- Clamps the handle of a folding knife round its blade pivot. Turning it sets how stiffly the blade swings, and threadlocker then holds the setting.
- Datum: the floor of its seat in the steel scale; depths are measured inward.
- Seat: Ø7, 1.1 mm deep, with a Ø5.1 hole through its floor.
- The barrel that it screws into starts at 0.8 mm. Its M3 x 0.5 thread runs from 1.4 to 7.0 mm.
- The screw must never bottom in the thread.
- Driven with a common six-lobe driver to ISO 10664.
- It shows on the outside and may stand up to 1 mm out of the scale.
- Sweat, rain, rubbing in the pocket.
- 50,000 a year.

A headed pin with a rolled thread is quick to make at 50,000 a year, so the screw is cold headed from stainless 304, which forms well and resists sweat.

The shank is 5.5 mm long. It engages the barrel from 1.4 to 5.5 mm, so 4.1 mm or eight turns, and its tip stays 1.5 mm short of the thread's end.

The head is 6.8 mm across, which leaves a bearing ring 0.85 mm wide round the 5.1 mm hole. It is 1.6 mm high: a T10 socket 1 mm deep still has 0.6 mm of metal beneath it. In its seat the head stands 0.5 mm proud, and a 0.2 mm chamfer takes the corner off.

A shallow ring at 5.4 mm and six notches outside it mark the face. The ring is headed with the socket; the notches are engraved afterwards.

CAD program (CadQuery, mm):

```python
"""Pivot screw."""

from math import cos, hypot, radians, sin
import cadquery as cq

PIVOT_HEAD_D, PIVOT_HEAD_H, PIVOT_HEAD_EDGE = 6.8, 1.6, 0.2
PIVOT_THREAD = 3
PIVOT_SCREW_L = 5.5
RING_D, RING_DEPTH, NOTCHES, NOTCH_DEPTH = 5.4, 0.2, 6, 0.25
T10 = (2.8, 2.05, 1)


def six_lobe(size):
    """The corners of a six-lobe socket."""
    lobes, roots, _ = size
    radii = [0.6 * lobes if k % 2 == 0 else 0.47 * roots for k in range(12)]
    return [(r * cos(radians(90 + 30 * k)), r * sin(radians(90 + 30 * k))) for k, r in enumerate(radii)]


lobes, roots, depth = T10
middle = (0.6 * lobes + 0.47 * roots) / 2  # between the lobe tips and the roots

socket = (
    cq.Workplane("XY", origin=(0, 0, PIVOT_HEAD_H))
    .polyline(six_lobe(T10))
    .close()
    .extrude(-depth)
)
socket = (
    socket.edges("|Z")
    .filter(lambda e: hypot(e.Center().x, e.Center().y) > middle)
    .fillet(0.09 * lobes)
)
socket = (
    socket.edges("|Z")
    .filter(lambda e: hypot(e.Center().x, e.Center().y) < middle)
    .fillet(0.16 * lobes)
)

ring = (
    cq.Workplane("XZ")
    .moveTo(RING_D / 2, PIVOT_HEAD_H)
    .polygon(4, 2 * RING_DEPTH)
    .revolve(360, (0, 0, 0), (0, 1, 0))
)

notch = (
    cq.Workplane("XZ")
    .workplane(offset=RING_D / 2)
    .moveTo(0, PIVOT_HEAD_H)
    .polygon(4, 2 * NOTCH_DEPTH)
    .extrude(PIVOT_HEAD_D - RING_D)
)

screw = (
    cq.Workplane("XY")
    .circle(PIVOT_HEAD_D / 2)
    .extrude(PIVOT_HEAD_H)
    .faces(">Z")
    .edges()
    .chamfer(PIVOT_HEAD_EDGE)
    .union(cq.Workplane("XY").circle(PIVOT_THREAD / 2).extrude(-PIVOT_SCREW_L))
    .cut(socket)
    .cut(ring)
)
for k in range(NOTCHES):
    screw = screw.cut(notch.rotate((0, 0, 0), (0, 0, 1), 360 * k / NOTCHES))

result = screw
```
